Dirt and air pass from a floating brush deck into a removable dust bin, and the gap between them must be sealed against 2,000 Pa. Datum: the middle of the deck's opening, which is 44 mm wide and 16 high.

The bin's flat face stands 6 mm behind the deck's. Its inlet is 44 mm wide, runs from 8 below the datum to 14 above, and has a 1 mm chamfer all round. A slippery film covers the face.

The deck turns about a cross axis 84 mm ahead of the datum and 2 mm below it, 6.5° up and 1.3° down. The bin is pushed in and pulled out by hand, square to the face, several times a week. Fine dust is everywhere. 100,000 a year.

At the bin's face, 90 mm from the deck's axis, the seal rises 10.2 mm and sinks 2 mm, so the seal has to slide as well as fill the gap. Soft foam, die cut as one flat frame and stuck to the deck, does both for very little money.

The opening matches the deck's 44 x 16 mm. The foam is 8 mm thick and is squeezed to 6 mm, or 25%, which seals without pushing hard on the bin.

The side rims are 8 mm wide, since nothing moves sideways. The upper and lower ones are 12.5 mm. With the deck up, the lower rim must still reach below the inlet's chamfer, which takes 10.2 + 1 = 11.2 mm.

The deck also tilts as it rises, which draws the top rim back. At full height it barely touches, and some suction is lost until the deck settles.

The model, in CadQuery:

```python
"""Throat seal, drawn flat with the datum at the origin: X runs across, Y up the deck's face and Z towards the bin. THROAT_LOW and THROAT_HIGH are heights above the floor."""

import cadquery as cq

THROAT_HALF = 22
THROAT_LOW = 28
THROAT_HIGH = 44
THROAT_SEAL = 2 * THROAT_HALF, THROAT_HIGH - THROAT_LOW, (8, 12.5), 8  # its tall rims cover the bin's inlet over the deck's whole float


def seal_frame(long, wide, rims, thick):
    seal = (
        cq.Workplane("XY")
        .rect(long + 2 * rims[0], wide + 2 * rims[1])
        .extrude(thick)
        .edges("|Z")
        .fillet(3)
    )
    opening = cq.Workplane("XY").rect(long, wide).extrude(thick).edges("|Z").fillet(2)
    return seal.cut(opening)


result = seal_frame(*THROAT_SEAL)
```
